In a robot's leg drive, the motor's rotor runs in two thin ball bearings. This part carries the rear one inside the housing. There are six in each robot, so 600 a year, and their weight counts.

- Housing: a 101 mm bore in aluminium, with a narrow shoulder that stops the part. The bearing's front face is level with that shoulder.
- Bearing: 20 x 27 x 4 mm. Its outer ring must stay free to slide, pushed forward by a wave washer that is 0.5 mm thick when squeezed.
- A nut 22.4 mm across turns with the shaft, right behind the bearing's inner ring.
- The stator ends 1 mm before the shoulder. A turning encoder cup starts 6.3 mm behind it.
- The motor's leads, a 4 mm bundle, must pass backward at a radius of 46.6 mm.
- No room for screws.

With no room for screws, the plate is held by a press fit: 101.09 mm in the 101 mm bore. It is 6 mm thick, which leaves 0.3 mm to the encoder cup. I turn it from 6061, the housing's kind of metal, so the fit doesn't change as the drive warms up.

The press squeezes the bearing's seat a little. I bore that seat 27.04 mm, so some play remains and the outer ring still slides. The seat is 4.5 mm deep, for bearing and washer. Behind it a lip 1.5 mm thick backs the washer, and its 25 mm hole clears the turning nut.

Six 18.5 mm holes on a 79.1 mm circle pass the leads, and take 26 g out of each plate. They leave 1.7 mm at the rim and 21 mm between each other.

The part in CadQuery (millimetres):

```python
"""Hip bearing plate."""

import cadquery as cq

PLATE_PRESS, FLOAT, LEAD_IN = 0.09, 0.04, 0.3  # pressing closes the plate's seat by 0.018 at most, so the bearing keeps 0.02 to float in

BALL_WIDTH = 4
SPIGOT = 2
SHIELD = 6
WINDOW_RIM = 1.2

# The hip's joint module. Its output face is z = 0, and the case lies toward -z.
nose = 10  # output face to mounting face
width = 10  # crossed roller bearing
gear_width = 18
stator, length = 100, 19  # motor
ball = 27  # rotor bearing's outside

front = -nose - width - gear_width
wall = front + SPIGOT - BALL_WIDTH - 1
shield = wall - length - 2

window, rim, floating = round((stator - ball) / 4) + 0.5, stator + 1 + PLATE_PRESS, ball + FLOAT
seat = shield - BALL_WIDTH - 0.5


def outside_corner(edge):
    """All but the corner at the bottom of the bearing's seat."""
    return abs(edge.Center().z - seat) > 0.01 or edge.radius() < ball / 2 - 0.5


result = (
    cq.Workplane("XY", origin=(0, 0, shield - SHIELD))
    .circle(rim / 2)
    .extrude(SHIELD)
    .faces(">Z")
    .workplane()
    .cboreHole(ball - 2, floating, shield - seat)
    .edges("%CIRCLE")
    .filter(outside_corner)
    .chamfer(LEAD_IN)
    # the winding leads pass here
    .faces(">Z")
    .workplane()
    .polarArray((stator - 2 * WINDOW_RIM - window) / 2, 30, 360, 6)
    .hole(window)
)
```
